An emergency stop button on a robot's tail must face up, parallel to the roof, and stand out clearly; ten mounts a year are needed, for outdoor use. The mount fixes to a 4 mm plastic panel that slopes down and forward at 59° to the roof, with M3 screws 64 and 92 mm down from the panel's top edge and 94 and 120 mm left of its middle, seen from behind. The upper screw at 94 mm goes on into a skin angle, a tapped aluminium piece behind the panel; the other three take lock nuts. The button needs a 22.3 mm hole with its axis 120 mm left of the middle, clear of a hatch whose edge is at 75 mm; its head rises 39 mm above the seat and must stay below the panel's top edge, and a hand may strike it with 150 N.

A blow on the button bends the shelf most at its upper screws, 55 mm in from the button's axis: 150 N × 55 mm = 8.3 N m. I bend it from 3 mm 5052 sheet, 56 mm wide. Less two screw holes, that section sees about 112 MPa, where the sheet yields near 190 MPa. In 2 mm sheet it would see about 250 MPa and yield.

One bend of 59° brings the seat level while the foot lies flat on the sloping panel. The inside radius is 3 mm, equal to the thickness. The seat lies about 42 mm below the panel's top edge, so the 39 mm head stays under it.

The button's axis is 45 mm out from the bend, which leaves room for its nut and for fingers round the head. The shelf is powder-coated yellow, so that the red head shows against it. Square corners could cut a hand: the seat's two stand out beside the button, and the foot's outer one, 141 mm from the panel's middle, stands 16 mm past the panel's side edge at 125 mm. So I round all four to 8 mm, and break the edges all round the outline by 0.5 mm, before it is coated. The holes stay plain: they are covered, and the M3 heads need the full seat round theirs.

CAD program (build123d, mm):

```python
"""Stop shelf. Holds the stop button face up, clear of the tail and of the hatch's sweep; its yellow is the button's background.
x runs to the rear, y up and z to the left, seen from behind; the panel's inner top edge lies at x = 214, y = 155.5, and its middle at z = -113."""

import math
from build123d import *

CLEAR = {2.5: 2.7, 3: 3.4, 4: 4.5, 5: 5.5, 6: 6.6}  # clearance holes
BODY_W = 228
SKIN_T = 1.5
SIDE_T = 2
ROOF_H = 157
TAIL_S = 214
TAIL_ANGLE = 59
ANGLE_HOLE = 18
REAR_ANGLES = (64, 190)
REAR_T = 4
SHELF_T, SHELF_W, SHELF_Y, SHELF_RUN, SHELF_OUT = 3, 56, -113, (52, 100), 67
SHELF_FOOT, BUTTON_Y, BUTTON_OUT = 92, -120, 45  # its lower screws; the button and the outer screws across the tail
SHELF_CORNER, SHELF_BREAK = 8, 0.5  # radius of its corners and chamfer round its outline, which a hand meets
SIDE_X = BODY_W / 2 - SIDE_T


def polar(r, angle):
    return (r * math.cos(math.radians(angle)), r * math.sin(math.radians(angle)))


def tangents(circles, grow=0.0):
    """The straights of a line that runs anticlockwise round circles (x, y, r); r < 0 is a hollow, r = 0 a corner."""
    lines = []
    for (x1, y1, r1), (x2, y2, r2) in zip(circles, circles[1:]):
        way = math.atan2(y2 - y1, x2 - x1) + math.asin(max(-1, min(1, (r1 - r2) / math.hypot(x2 - x1, y2 - y1))))
        out = Vector(math.sin(way), -math.cos(way))
        lines.append((Vector(x1, y1) + out * (r1 + grow), Vector(x2, y2) + out * (r2 + grow)))
    return lines


def run(lines):
    """Those straights and the arcs between them."""
    edges = [Edge.make_line(a, b) for a, b in lines]
    return edges + [Edge.make_tangent_arc(b, b - a, c) for (a, b), (c, _) in zip(lines, lines[1:]) if (c - b).length > 1e-6]


def sheet_section(circles, thickness):
    """Section of a bent sheet whose outer face runs round the circles."""
    outer, inner = tangents(circles), tangents(circles, -thickness)
    return Face(Wire(run(outer) + run(inner) + [Edge.make_line(outer[0][0], inner[0][0]), Edge.make_line(outer[-1][1], inner[-1][1])]))


def cut_edges(skin, thickness=SKIN_T):
    """Both edges of each face that runs through the sheet."""
    across = lambda edge: abs(edge.length - thickness) < 0.01
    return [edge for face in skin.faces() if any(map(across, face.edges())) for edge in face.edges() if not across(edge)]


REAR_TOP, REAR_WAY = Vector(TAIL_S, ROOF_H - SKIN_T), Vector(polar(1, 180 + TAIL_ANGLE))
ANGLE_X = SIDE_X - ANGLE_HOLE


def lying(point, along):
    """A frame on a sheet: x along its section, z out of it, y across the body."""
    along = Vector(along).normalized()
    return Location(Plane(point, x_dir=along, z_dir=(along.Y, -along.X, 0)))


REAR = lying(REAR_TOP, -REAR_WAY) * Location((0, 0, REAR_T), (0, 0, 180))  # x runs down the panel
SHELF_BEND, SHELF_END = ((REAR * Pos(run_, 0, z)).position for run_, z in zip(SHELF_RUN, (2 * SHELF_T, 0)))
SHELF_H = SHELF_BEND.Y + 2 * SHELF_T
SHELF = [(SHELF_BEND.X + SHELF_OUT, SHELF_H, 0), (SHELF_BEND.X, SHELF_BEND.Y, 2 * SHELF_T), (SHELF_END.X, SHELF_END.Y, 0)]
SHELF_SHARED = (REAR_ANGLES[0], -ANGLE_X)  # this screw goes on into a skin angle, which takes the blow on the button
SHELF_SPOTS = [(SHELF_FOOT, -ANGLE_X), (REAR_ANGLES[0], BUTTON_Y), (SHELF_FOOT, BUTTON_Y)]
BUTTON_SEAT = lying((SHELF_BEND.X + BUTTON_OUT, SHELF_H), (-1, 0)) * Pos(0, SHELF_Y - BUTTON_Y)

with BuildPart() as shelf:
    extrude(sheet_section(SHELF, SHELF_T), SHELF_W / 2, both=True)
    fillet(shelf.edges().filter_by(lambda edge: abs(edge.length - SHELF_T) < 0.01), SHELF_CORNER)
    chamfer(cut_edges(shelf, SHELF_T), SHELF_BREAK)  # before the holes, which stay plain under heads and nut
    with Locations(BUTTON_SEAT):
        Hole(22.3 / 2, 2 * SHELF_T)
    with Locations(*[REAR * Pos(x, y - SHELF_Y, SHELF_T) for x, y in (SHELF_SHARED, *SHELF_SPOTS)]):
        Hole(CLEAR[3] / 2, 2 * SHELF_T)

result = shelf.part
```
